- Carries the bevel pinion's two taper roller bearings in a drive unit's gear case, as a unit that is shimmed to set the pinion's height.
- Datum: the face by which it sits on its shim, with the pinion's axis vertical.
- Case: a 60 mm bore below the datum and a 94 mm recess around it, with four M6 threads on a 76 mm circle.
- Bearings: two 30204 (20 x 47 x 15.25), with the backs of their cups toward each other: the lower cup's back 50.75 below the datum, the upper cup's back 7 below it.
- The pinion's head begins 66 below. A spur wheel 138 mm across turns 16 above, over the screw heads.
- Load: up to 8.4 kN across the axis at the pinion's teeth, 80 below the datum.
- Runs in gear oil. Yearly need: 150.

The pinion hangs below its bearings, so any error between the two cup seats tilts it in the mesh. I turn the cartridge from C45 and grind both cup seats and the outside in one holding, which keeps them on one axis.

The cup seats are 46.96 mm, a press of 0.04 on the 47 mm cups. Between them the bore narrows to 40 mm, and its two ends are the shoulders that the cups' backs bear on, 43.75 mm apart. The outside is 59.96 mm, so it slides into the case's 60 mm bore and can come out again when the shim is changed. That leaves a wall of 6.5 mm round the cups.

The flange is 90 mm across and 7 mm thick, with four 6.6 mm holes. M6 cap heads 6 mm high then end 13 above the datum, 3 mm under the spur wheel. The body stops 64 below the datum, 2 mm short of the pinion's head.

The model, in CadQuery:

```python
"""Bearing cartridge. z runs up the pinion's axis, and the brief's datum, the face on the shim, lies at z = 250."""

import cadquery as cq

CLEAR = {3: 3.4, 4: 4.5, 5: 5.5, 6: 6.6, 8: 9, 10: 11, 12: 13.5, 16: 17.5}  # ISO 273 clearance holes
TIGHT = 0.04  # interference of a pressed seat
CARTRIDGE_D, CARTRIDGE_LOW, CARTRIDGE_SEAT, CARTRIDGE_TOP, CARTRIDGE_PCD = 60, 186, 250, 257, 76
BEVEL_BACK, UPPER_CUP = 184, 243
TAPERS = {  # bore, outside, width, cone width, cup width
    "30204": (20, 47, 15.25, 14, 12), "30206": (30, 62, 17.25, 16, 14), "30207": (35, 72, 18.25, 17, 15)}
CUP_SEAT = TAPERS["30204"][1] - TIGHT

lower, body = BEVEL_BACK + TAPERS["30204"][2], CARTRIDGE_D - 0.04
cartridge = (
    cq.Workplane("XY", origin=(0, 0, CARTRIDGE_LOW))
    .circle(body / 2)
    .extrude(CARTRIDGE_SEAT - CARTRIDGE_LOW)
    .faces(">Z").workplane()
    .circle(90 / 2)
    .extrude(CARTRIDGE_TOP - CARTRIDGE_SEAT)
    .faces(">Z").workplane()
    .cboreHole(40, CUP_SEAT, CARTRIDGE_TOP - UPPER_CUP)
    .faces("<Z").workplane()
    .hole(CUP_SEAT, lower - CARTRIDGE_LOW)
)
cartridge = (
    cartridge
    .faces(">Z").edges().chamfer(0.5)
    .faces("<Z").edges(cq.selectors.RadiusNthSelector(0)).chamfer(0.5)
    .faces("<Z").edges(cq.selectors.RadiusNthSelector(-1)).chamfer(1)
    .faces(">Z").workplane()
    .polarArray(CARTRIDGE_PCD / 2, 45, 360, 4)
    .hole(CLEAR[6])
)

result = cartridge
```
